This holder keeps two AA cells in open view on a toy plane's wooden deck, head to tail, and lets a child change them by hand. The cells are 13.5 to 14.5 mm across and 49.2 to 50.5 mm long, the deck is 32 mm wide with 69 mm free along it, and its screws have 2.3 mm shanks and 4.6 mm heads; each end carries two contacts on 3 mm rivets, whose springs need 4.8 to 7.3 mm between wall and cell and press with up to 6.3 N. At the rear, one spring has a heel 5.2 mm wide that must not turn, and a 0.5 mm switch blade pivots on the plus contact and has to pass the other rivet's head, 1.1 mm off the wall; two 1.3 mm leads leave at the front, and 20,000 are needed a year.

So many small seats in one piece call for injection moulding, in PP, which lets the lips flex. The tray is 61 x 32.5 x 14.5 mm, with 57.5 mm between its end walls at the contacts. These walls take the springs' push and are 1.8 mm thick at the foot; the floor is 1.2 mm.

The side walls stop at 7.2 mm, so the cells can be seen and gripped. Four lips reach over the cells. From lip to centre rib is 13.4 mm, so even a 13.5 mm cell has to snap in, though only just. Windows in the floor under the lips let the mould form them without side cores. Slides core the rivet and lead holes.

A pad 1.2 mm proud of the rear wall carries the blade 0.1 mm clear of the other rivet's head. Two cheeks, 5.4 mm apart, hold the spring's heel.

The three screws sit on the centreline, where their heads fit in the valley between the cells.

The model, in CadQuery:

```python
"""Battery tray."""

from math import cos, radians, sin, tan
import cadquery as cq

CLEAR_D = 2.6
DRAFT, SHUT_OFF = 0.6, 3
LEAN = tan(radians(DRAFT))
TRAY_L = 61
TRAY_H = 14.5
TRAY_CORNER = 2.5
SIDE_H = 7.2
WALL = 1.2
END_WALL = 1.8
ROOT_R = 0.5
CELL_R, CELL_Y = 7.3, 7.75
CELL_Z, TRAY_W = WALL + CELL_R, 2 * (CELL_Y + CELL_R + WALL)
END_IN = TRAY_L / 2 - END_WALL + CELL_R * LEAN
LIP_X, LIP_L, LIP_R, LIP_ANGLE, LIP_TIP, LIP_CORNER, LIP_ROOT = 14, 14, 7.4, 45, 0.8, 2, 1
LIP_EDGE, LIP_CREST = [(CELL_Y + r * cos(radians(LIP_ANGLE)), CELL_Z + r * sin(radians(LIP_ANGLE))) for r in (LIP_R, LIP_R + LIP_TIP)]
LIP_MID = (CELL_Y + LIP_R * cos(radians(LIP_ANGLE / 2)), CELL_Z + LIP_R * sin(radians(LIP_ANGLE / 2)))
TRAY_SCREWS, SPARE_HOLES, RECESS_D, RECESS_DEEP = (-16, 0), (-8, 8), 5, 0.4
FLOOR_SLOT_X, FLOOR_SLOT_L = 15.5, 3.6  # takes the screw at the switch's end
RIB_T, RIB_H, RIB_L, RIB_TOP, RIB_GAP, RIB_R = 1, 9.3, 10, 7.5, 2.4, 0.35
PAD_W, PAD_H = 5.8, 12  # above this a pad is a ramp for the cell's plus pole
EYELET_HEAD_H = 0.5
EYELET_HOLE = 3.2
LUG_L = 6.5
LUG_W = 2.4
LUG_T = 0.3
LEAD_HOLE, LEAD_Y, LEAD_Z = 1.4, 2.6, CELL_Z - LUG_L + LUG_W / 2  # each lead turns through a snug hole, which takes the pull
WIRE = 0.6
EYE_R = 1.9
HEEL_R = 2.3
CHEEK_H = 5
CHEEK_OUT = 0.8
HEEL_PLAY = 0.2
KNIFE_CLEAR = 0.1
KNIFE_LOW = CELL_Z - SIDE_H  # closed, the knife lies on the side wall
PIVOT_PAD = WIRE + EYELET_HEAD_H + KNIFE_CLEAR


def lip_window():
    """The room under a lip, open through the floor so that the mould can form the lip."""
    y, z = LIP_EDGE
    return (
        cq.Workplane("YZ")
        .moveTo(y, z)
        .lineTo(y - z * tan(radians(SHUT_OFF)), 0)
        .lineTo(CELL_Y + LIP_R + CELL_Z * LEAN, 0)
        .lineTo(CELL_Y + LIP_R, CELL_Z)
        .threePointArc(LIP_MID, LIP_EDGE)
        .close()
        .extrude(LIP_L / 2, both=True)
    )


def wall_holes(end, length):
    """The holes through the front (-1) or rear (1) wall, from inside the tray outward."""
    holes = (
        cq.Workplane("YZ", origin=(end * (END_IN - 2 * PIVOT_PAD), 0, 0))
        .pushPoints([(-CELL_Y, CELL_Z), (CELL_Y, CELL_Z)])
        .circle(EYELET_HOLE / 2)
    )
    if end < 0:
        holes = holes.pushPoints([(-LEAD_Y, LEAD_Z), (LEAD_Y, LEAD_Z)]).circle(LEAD_HOLE / 2)
    return holes.extrude(end * length)


def web(width, *outline):
    """A rib or pad on the floor against the rear wall; its outline is given as (distance from the wall, height)."""
    points = [(END_IN + (z - CELL_Z) * LEAN - out, z) for out, z in ((-ROOT_R, WALL), (-ROOT_R, outline[0][1]), *outline)]
    drafted = cq.Workplane("XY", origin=(0, 0, WALL)).rect(TRAY_L, width).extrude(TRAY_H, taper=DRAFT)
    return cq.Workplane("XZ").polyline(points).close().extrude(width, both=True).intersect(drafted)


side = TRAY_W / 2 - SIDE_H * LEAN
lip = (  # its slanted tip leads the cell in
    cq.Workplane("YZ")
    .moveTo(*LIP_CREST)
    .lineTo(*LIP_EDGE)
    .threePointArc(LIP_MID, (CELL_Y + LIP_R, CELL_Z))
    .lineTo(CELL_Y + LIP_R + KNIFE_LOW * LEAN, SIDE_H)
    .lineTo(side, SIDE_H)
    .lineTo(side - KNIFE_LOW * LEAN, CELL_Z)
    .tangentArcPoint(LIP_CREST, relative=False)
    .close()
    .extrude(LIP_L, both=True)
)
crest_x = LIP_L / 2 - (LIP_CREST[1] - SIDE_H) / tan(radians(88))
outline = (
    cq.Workplane("XZ")
    .polyline([
        (-LIP_L, SIDE_H - WALL), (LIP_L, SIDE_H - WALL), (LIP_L, SIDE_H), (LIP_L / 2, SIDE_H),
        (crest_x, LIP_CREST[1]), (-crest_x, LIP_CREST[1]), (-LIP_L / 2, SIDE_H), (-LIP_L, SIDE_H),
    ])
    .close()
    .extrude(-TRAY_W)
)
outline = outline.edges(
    cq.selectors.BoxSelector((-0.6 * LIP_L, 0, SIDE_H - 0.1), (0.6 * LIP_L, TRAY_W, SIDE_H + 0.1))
).fillet(LIP_ROOT)
outline = outline.faces(">Z").edges("|Y").fillet(LIP_CORNER)
lip = lip.intersect(outline)

# backs both ends of each cell, and leaves a gap for the knife
rib = web(RIB_T, (RIB_GAP - 0.1, SIDE_H - 1), (RIB_GAP, RIB_H), (RIB_TOP, RIB_H), (RIB_L, WALL))
rib = rib.faces(">Z or <X").edges("not |Y").fillet(RIB_R)

tray = (
    cq.Workplane("XY")
    .rect(TRAY_L, TRAY_W)
    .extrude(TRAY_H, taper=DRAFT)
    .faces(">Z").edges("|X").fillet(TRAY_CORNER)
)
foot, top = END_IN - CELL_R * LEAN, END_IN + CELL_R * LEAN
between_ends = (
    cq.Workplane("XZ")
    .polyline([(-foot, WALL), (foot, WALL), (top, CELL_Z + CELL_R), (-top, CELL_Z + CELL_R)])
    .close()
    .extrude(TRAY_W, both=True)
    .edges("|Y").edges("<Z").fillet(ROOT_R)
)
inside = TRAY_W / 2 - WALL
inside_top = inside + (SIDE_H - WALL) * LEAN
across = (
    cq.Workplane("YZ")
    .polyline([
        (-inside, WALL), (inside, WALL), (inside_top, SIDE_H), (TRAY_W, SIDE_H),
        (TRAY_W, 2 * TRAY_H), (-TRAY_W, 2 * TRAY_H), (-TRAY_W, SIDE_H), (-inside_top, SIDE_H),
    ])
    .close()
    .extrude(TRAY_L, both=True)
    .edges("|X").edges("<Z").fillet(ROOT_R)
)
tray = tray.cut(across.intersect(between_ends))

for turn in (0, 180):
    tray = tray.union(rib.rotate((0, 0, 0), (0, 0, 1), turn))
    for x in (-LIP_X, LIP_X):
        tray = tray.union(lip.translate((x, 0, 0)).rotate((0, 0, 0), (0, 0, 1), turn))
        # windows in the floor
        tray = tray.cut(lip_window().translate((x, 0, 0)).rotate((0, 0, 0), (0, 0, 1), turn))

for turn, pad in ((0, PIVOT_PAD), (180, WIRE - LUG_T)):  # pads behind the plus contacts
    contact_pad = web(PAD_W, (0, TRAY_H - ROOT_R), (pad, PAD_H), (pad, WALL))
    tray = tray.union(contact_pad.translate((0, -CELL_Y, 0)).rotate((0, 0, 0), (0, 0, 1), turn))

cheek = web(RIB_T, (CHEEK_OUT, CHEEK_H), (CHEEK_OUT, WALL))
for hand in (-1, 1):
    cheek_y = CELL_Y + EYE_R - HEEL_R + hand * (2 * HEEL_R + WIRE + HEEL_PLAY + RIB_T) / 2
    tray = tray.union(cheek.translate((0, cheek_y, 0)))

seat = (  # the minus lug lies flush in this seat, under its spring
    cq.Workplane("XY", origin=(-foot - LUG_T + END_WALL / 2, -CELL_Y, WALL))
    .rect(END_WALL, PAD_W)
    .workplane(offset=TRAY_H)
    .rect(END_WALL + 2 * TRAY_H * LEAN, PAD_W + 2 * TRAY_H * LEAN)
    .loft(ruled=True)
)
tray = tray.cut(seat)

for end in (-1, 1):
    tray = tray.cut(wall_holes(end, TRAY_W))

tray = (
    tray.copyWorkplane(cq.Workplane("XY", origin=(0, 0, WALL)))
    .pushPoints([(x, 0) for x in TRAY_SCREWS + SPARE_HOLES])
    .cboreHole(CLEAR_D, RECESS_D, RECESS_DEEP, WALL)
)
for width, deep in ((CLEAR_D, WALL), (RECESS_D, RECESS_DEEP)):
    tray = (
        tray.copyWorkplane(cq.Workplane("XY", origin=(0, 0, WALL)))
        .pushPoints([(FLOOR_SLOT_X, 0)])
        .slot2D(FLOOR_SLOT_L - CLEAR_D + width, width)
        .cutBlind(-deep)
    )

result = tray
```
